End wall of a corner cover at the feeding end of a cutting machine. Two per machine, 80 a year.

Heights are from the floor, widths from the cover's middle.
- It closes a bent sheet shell, 285 mm wide outside, that reaches from 175 to 912 mm. Its side toward the table stops at 795 mm; below that the wall's edge is free. The shell's top corners have an outside radius of 41.9 mm. The two are welded.
- Behind it are four M6 threads in the bed's end plates, at 390 and 735 mm, 140 mm apart. Their middle is 0.9 mm off the cover's. They take M6 x 12 button screws with 10.5 mm heads.
- A duct spigot of 177.8 x 127 mm comes through, centred at 281 mm and on the threads' middle, so 0.9 mm off the cover's.
- An emergency stop button with a 22 mm thread sits at 625 mm, on the middle.
- Load: a hand striking the button. Painted, indoors.

Only a flat closing sheet is needed, so this is a laser-cut blank of 1.9 mm S235 without bends, 285 x 737 mm. The upper corners have the shell's own 41.9 mm radius, so the weld follows a flush edge. Wall and shell are painted together after welding.

The screw holes are 9 mm for M6. That gives 1.5 mm of play each way: 0.9 mm is used by the offset between cover and bed, and the rest takes up welding error. The same blank therefore fits both corners. But the screws' heads alone would hold it badly: a 10.5 mm head laps a 9 mm hole by 0.75 mm when centred, and at 0.9 mm off it misses the rim by 0.15 mm on one side. So each screw gets a wide M6 washer, 18 mm across and 1.6 mm thick, under its head, which laps the rim by over 3 mm even there; 8.5 mm of the screw still reaches into the thread.

The window is 189.8 x 139 mm, which leaves 6 mm above and below the spigot and, with the 0.9 mm offset, 5.1 and 6.9 mm at its sides. The cover can then be drawn off over the duct's end without touching it.

The button's hole is 22.3 mm. It lies between the upper and lower screws, 110 mm below the upper pair, so a blow on the button is held close by.

The model, in FreeCAD:

```python
"""Tail wall."""

import FreeCAD as App
import Part
from FreeCAD import Vector

PANEL = 1.9
CLEAR = {3: 3.4, 4: 4.5, 5: 5.5, 6: 6.6, 8: 9, 10: 11, 12: 13.5}
BACK = Vector(0, 1, 0)
LOW_Z = 205
LOW_H = 152.4
SPIGOT = (177.8, 127)
STOP_Z = 625
COVER_X0, COVER_X1 = 1215, 1500
COVER_W = COVER_X1 - COVER_X0
TAIL_TOP = 912
TAIL_LOW = 175
TAIL_R = 40
TAIL_BOLTS = [(x, z) for x in (-70, 70) for z in (390, 735)]


def edges_along_y(shape):
    return [e for e in shape.Edges if e.BoundBox.XLength < 0.01 and e.BoundBox.ZLength < 0.01]


def drill(shape, points, direction, d, depth):
    return shape.cut([Part.makeCylinder(d / 2, depth, Vector(*p), direction) for p in points])


def window(shape, points, w, h, depth, radius=5):
    for x, z in points:
        cut = Part.makeBox(w, 2 * depth, h, Vector(x - w / 2, -depth, z - h / 2))
        shape = shape.cut(cut.makeFillet(radius, edges_along_y(cut)))
    return shape


wall = Part.makeBox(COVER_W, PANEL, TAIL_TOP - TAIL_LOW, Vector(-COVER_W / 2, -PANEL / 2, TAIL_LOW))
top_corners = [e for e in edges_along_y(wall) if e.CenterOfMass.z > TAIL_TOP - 1]
wall = wall.makeFillet(TAIL_R + PANEL, top_corners)
wall = drill(wall, [(x, -PANEL / 2, z) for x, z in TAIL_BOLTS], BACK, CLEAR[8], PANEL)  # for M6 with wide washers
wall = drill(wall, [(0, -PANEL / 2, STOP_Z)], BACK, 22.3, PANEL)
wall = window(wall, [(0, LOW_Z + LOW_H / 2)], SPIGOT[0] + 12, SPIGOT[1] + 12, PANEL)  # the spigot passes here

result = wall
Part.show(result)
```
